A hydraulic piston at the back of the work spindle pulls an expanding collet tight at the front. The part wanted is the rod between them.

All positions are from the spindle nose, in the clamped state. In front, a cap pushes on the collet. The cap has an M20 x 1.5 thread right through its 26 mm length; its rear face is 102 mm ahead of the nose, and it must be tightened against something solid. At the back, the piston has an M24 x 2 thread from 700 to 741 mm behind the nose.

The rod goes in from the front. The tightest passage is the arbor's 26 mm bore, from the nose forward. The rod must float in it and not guide the collet, because that is centred by its cone alone.

The piston pulls with up to 23 kN at every clamping, and moves 6 mm. The rod turns with the spindle at 30 rpm. Yearly need: 30.

The rod is 863 mm long, and most of it can stay as bought: 25.4 mm bright bar, which leaves 0.3 mm all round in the 26 mm bore. Unclamped, the rod hangs from the piston alone and would sink about 0.8 mm at the cap, so it rests in the bore. It does so with less than the 40 N or so that rod and cap weigh, which can't shift a collet drawn onto its cone with 23 kN. Only the ends are turned and threaded.

The front end is M20 x 1.5 over 26 mm, the length of the cap. The step up to 25.4 mm is the shoulder that the cap is tightened against. A plain rod would turn with the cap, with nothing to hold it by: it is round, and its front end lies flush in the cap. So that end has a hexagon socket, 10 mm across flats and 10 mm deep, which a key reaches through the cap's thread. It is broached in a drilled hole that goes 3 mm deeper, to take the chips. This leaves 272 - 87 = 185 mm² of the thread, and less than three fifths of the pull gets that far forward: 13 800 N / 185 mm² = 75 MPa at most. The rear end is M24 x 2 over 45 mm, of which 35 mm sit in the piston. It is tightened against nothing there, and pull and release at every piece could work it loose, so it is set with thread locker. Rod and piston are cleaned of oil there first, and the key in the socket keeps the cap's torque off this thread. It is smaller than the bar, so it passes through the arbor first.

Each thread ends in a relief groove with rounded corners, because the pull repeats with every piece. The front groove, 17.7 mm in diameter, is the weakest section: 23 000 N / 246 mm² = 93 MPa. In 42CrMo4 that leaves a wide margin for fatigue.

Blackening gives some protection against rust.

The part in FreeCAD (millimetres):

```python
"""Drawbar. Bright bar, threaded for the collet's cap and for the piston."""

import math
import FreeCAD as App
import Part
from FreeCAD import Vector

# width, depth, ramp, radius
THREAD_RELIEF = {1.5: (3.8, 1.15, 30, 0.8), 2: (5, 1.5, 30, 1)}  # DIN 76 B, by pitch
BACKPLATE_FACE = -65
COLLET_Z = (-102, BACKPLATE_FACE - 3)
DRAWBAR_ROD, DRAWBAR_D, DRAWBAR_END, COLLET_CAP_THREAD, COLLET_CAP_Z = 25.4, 24, 735, 20, (COLLET_Z[0] - 26, COLLET_Z[0])
DRAWBAR_THREAD = (DRAWBAR_END - 45, DRAWBAR_END)  # set in the piston with thread locker
KEY_SOCKET, SOCKET_DRILL = (10, 10), (10.2, 13)  # the hexagon that holds the rod while the cap is tightened: across flats, depth; the hole that it is broached in: diameter, depth


def relief_points(d, at, into, relief):
    """The (radius, z) corners of a thread relief, from its shoulder towards the thread."""
    width, depth, ramp, radius = relief
    return [
        (d / 2 - depth, at),
        (d / 2 - depth, at + into * (width - depth / math.tan(math.radians(ramp)))),
        (d / 2, at + into * width),
    ]


def fillet_root(shape, d, at, relief):
    """Round the corner between a thread relief and its shoulder."""
    width, depth, ramp, radius = relief
    edges = [
        e for e in shape.Edges
        if isinstance(e.Curve, Part.Circle)
        and abs(e.Curve.Radius - (d / 2 - depth)) < 1e-4
        and abs(e.Curve.Center.z - at) < 1e-4
    ]
    return shape.makeFillet(radius, edges)


lead = 1
cap_relief = relief_points(COLLET_CAP_THREAD, COLLET_CAP_Z[1], -1, THREAD_RELIEF[1.5])
piston_relief = relief_points(DRAWBAR_D, DRAWBAR_THREAD[0], 1, THREAD_RELIEF[2])

points = [
    (0, COLLET_CAP_Z[0] + SOCKET_DRILL[1] + 0.3 * SOCKET_DRILL[0]),  # the drill's point
    (SOCKET_DRILL[0] / 2, COLLET_CAP_Z[0] + SOCKET_DRILL[1]),
    (SOCKET_DRILL[0] / 2, COLLET_CAP_Z[0]),
    (COLLET_CAP_THREAD / 2 - lead, COLLET_CAP_Z[0]),
    (COLLET_CAP_THREAD / 2, COLLET_CAP_Z[0] + lead),
    *cap_relief[::-1],
    (DRAWBAR_ROD / 2 - lead, COLLET_CAP_Z[1]),
    (DRAWBAR_ROD / 2, COLLET_CAP_Z[1] + lead),
    (DRAWBAR_ROD / 2, DRAWBAR_THREAD[0]),
    *piston_relief,
    (DRAWBAR_D / 2, DRAWBAR_END - lead),
    (DRAWBAR_D / 2 - lead, DRAWBAR_END),
    (0, DRAWBAR_END),
]
profile = Part.Face(Part.makePolygon([Vector(r, 0, z) for r, z in [*points, points[0]]]))
bar = profile.revolve(Vector(0, 0, 0), Vector(0, 0, 1), 360)

bar = fillet_root(bar, COLLET_CAP_THREAD, COLLET_CAP_Z[1], THREAD_RELIEF[1.5])
bar = fillet_root(bar, DRAWBAR_D, DRAWBAR_THREAD[0], THREAD_RELIEF[2])

flats, depth = KEY_SOCKET
corners = [
    Vector(flats / math.sqrt(3) * math.cos(math.radians(60 * k)), flats / math.sqrt(3) * math.sin(math.radians(60 * k)), COLLET_CAP_Z[0])
    for k in range(6)
]
bar = bar.cut(Part.Face(Part.makePolygon([*corners, corners[0]])).extrude(Vector(0, 0, depth)))

result = bar
Part.show(result)
```
